With a hand crank, the operator of a gear hobbing machine sets the depth of cut through this shaft: one turn moves the saddle 3 mm, and a dial on the shaft reads to 0.05 mm. Distances run outward from the axis of the cross shaft that it drives. A bevel gear with a 16 mm bore and a 5 mm keyway sits between 18 and 38 mm; plain 20 mm bores carry the shaft from 38 to 70 mm and from 300 to 385.8 mm; the dial, also bored 20 mm, fills 386 to 432 mm; beyond it the crank's 14 mm square socket needs 16 mm. The shaft can only go in from the crank's end. A 6 kN thrust on the saddle asks 6,000 x 3 / 2π = 2.9 N m, or about 10 N m with the screw's friction. It runs in oil; we need 120 a year.

The shaft carries little torque, but its twist falsifies the dial, and it must pass through both bearings from one end.

So the diameters fall inward: 20.03 mm where the dial is pressed on, 19.95 mm through both bores with 0.05 mm of play, and 16.03 mm for the bevel. It is turned from 42CrMo4, 430 mm long, and its fits are ground.

Between dial and bevel, 10 N m twists the 20 mm section by 10,000 x 360 / (80,000 x 15,700) = 0.003 rad. At 3 mm a turn that is 0.0014 mm of depth, far below one division.

Under the bevel is a 16 mm key seat, 5 mm wide and 3 mm deep. Counting only the 13 mm left beside it, the shear stress is 16 x 10,000 / (π x 13³) = 23 MPa. At the other end a 14 mm square is milled over 16 mm; its diagonal is 19.8 mm, so the 20 mm section gives it full corners.

The part in build123d (millimetres):

```python
"""Dial shaft. The solid's z = 0 is the crank's end, 448 mm out from the cross shaft's axis, and z runs inward; DIAL_SHAFT's own figures are distances from that axis, negative outward."""

from typing import NamedTuple
from build123d import *

X, Y, Z = Vector(1, 0, 0), Vector(0, 1, 0), Vector(0, 0, 1)
SIDES = (-1, 1)
PRESS = 0.03
RUN = 0.05
SPLINE_PLAY = (0.04, 0.2, 0.06)
ARBOR_D = 27
SADDLE_Y = 340
DIAL_X = 1652
DIAL_Z = 683
SMALL_BEVEL = (2.5, 11, 38)
DIAL = Vector(DIAL_X, 0, DIAL_Z)
CRANK_SQUARE = (14, (0, 16))
CIRCLIPS = {25: (23.9, 1.3, 1.2, 31), 30: (28.6, 1.6, 1.5, 37), 45: (42.5, 1.85, 1.75, 53), 50: (47, 2.15, 2, 59)}
CUT = Mode.SUBTRACT


def frame(at, way, key=None):
    """A place whose z runs along way and whose x, where keyways lie, points along key."""
    way = Vector(way)
    return Plane(Vector(at), key or (Y if abs(way.X) > 0.9 else X - way * way.X), way).location


def block(x, y, z, mode=Mode.ADD, r=0, about=Axis.Z):
    """A box between three pairs of sizes; r rounds its edges along one axis."""
    (x0, x1), (y0, y1), (z0, z1) = sorted(x), sorted(y), sorted(z)
    box = Solid.make_box(x1 - x0, y1 - y0, z1 - z0, Plane((x0, y0, z0)))
    add(box.fillet(r, box.edges().filter_by(about)) if r else box, mode=mode)


def outline(points, plane=Plane.XY):
    """A flat face through corners (u, v) or (u, v, radius)."""
    face = Face(Wire.make_polygon([p[:2] for p in points]))
    for p in points:
        if len(p) == 3:
            face = face.fillet_2d(p[2], [face.vertices().sort_by_distance((*p[:2], 0))[0]])
    return face.transform_shape(plane.reverse_transform)


def both(half):
    return -half, half


def circlip_groove(d, face, side):
    """For a circlip on that side of a hub's face."""
    root, width, _, outside = CIRCLIPS[d]
    turned(steps(min(face, face + side * width), (max(face, face + side * width), outside), bore=root), mode=CUT)


def square_end(flats, span):
    """Flats for a crank on a shaft's end."""
    for side in SIDES:
        block((side * flats / 2, side * flats), both(flats), span, CUT)
        block(both(flats), (side * flats / 2, side * flats), span, CUT)


def turned(profile, at=Location(), mode=Mode.ADD):
    """A profile of (radius, z) corners revolved about z."""
    add(Solid.revolve(outline(profile, Plane.XZ), 360, Axis.Z).moved(at), mode=mode)


def steps(start, *rows, bore=0, edge=0.0):
    """The profile of a stepped shaft; each row is (where the step ends, its diameter). edge chamfers both ends."""
    side, z = [], start
    for end, d in rows:
        side += [(d / 2, z), (d / 2, end)]
        z = end
    if edge:
        (r0, _), (r1, _) = side[0], side[-1]
        side = [(r0 - edge, start), (r0, start + edge), *side[1:-1], (r1, z - edge), (r1 - edge, z)]
    return [(bore / 2, start), *side, (bore / 2, z)]


KEYS = {17: (5, 5, 3, 2.3), 22: (6, 6, 3.5, 2.8), 30: (8, 7, 4, 3.3), 38: (10, 8, 5, 3.3), 44: (12, 8, 5, 3.3), 50: (14, 9, 5.5, 3.8), 58: (16, 10, 6, 4.3)}


def key_size(d):
    if d == ARBOR_D:
        return 7, 7, 5, 2.8      # DIN 138, for cutters
    return KEYS[min(k for k in KEYS if round(d) <= k)]


def key_seat(d, middle, length):
    width, _, depth, _ = key_size(d)
    extrude(key_face(width, length, d / 2 - depth, middle), depth + 1, X, mode=CUT)


def key_face(width, length, x=0.0, z=0.0):
    with BuildSketch(Plane.YZ.offset(x)) as sketch:
        with Locations((0, z)):
            SlotOverall(length, width, rotation=90)
    return sketch.sketch


def spline_face(minor, major, width, z=0.0):
    """Six straight-sided splines to ISO 14."""
    with BuildSketch(Plane.XY.offset(z)) as sketch:
        with PolarLocations(0, 3):
            Rectangle(major + 2, width)
        Circle(major / 2, mode=Mode.INTERSECT)
        Circle(minor / 2)
    return sketch.sketch


def splined_shaft(spline, z0, z1):
    extrude(spline_face(*(size - play for size, play in zip(spline, SPLINE_PLAY)), z0), z1 - z0, Z)


class Shaft(NamedTuple):
    """A stepped shaft on the axis through at; start, rows (end, diameter), keys (diameter, middle, length) and clips (diameter, face, side) are measured along way."""
    at: Vector
    way: Vector
    start: float
    rows: list
    keys: tuple = ()
    spline: tuple = ()
    clips: tuple = ()

    def point(self, along):
        return self.at + self.way * (along - self.at.dot(self.way))

    def place(self, along, key):
        return frame(self.point(along), self.way, key)

    def turn(self):
        turned(steps(0, *((end - self.start, d) for end, d in self.rows), edge=1))
        if self.spline:
            size, z0, z1 = self.spline
            splined_shaft(size, z0 - self.start, z1 - self.start)
        for d, middle, length in self.keys:
            key_seat(d, middle - self.start, length)
        for d, face, side in self.clips:
            circlip_groove(d, face - self.start, side)


DIAL_SHAFT = Shaft(DIAL, Y, -SADDLE_Y - 108, [(-SADDLE_Y - 46, 20 + PRESS), (-SMALL_BEVEL[2], 20 - RUN), (-18, 16 + PRESS)], [(16, -28, 16)])

with BuildPart() as part:
    DIAL_SHAFT.turn()
    square_end(*CRANK_SQUARE)

result = part.part
```
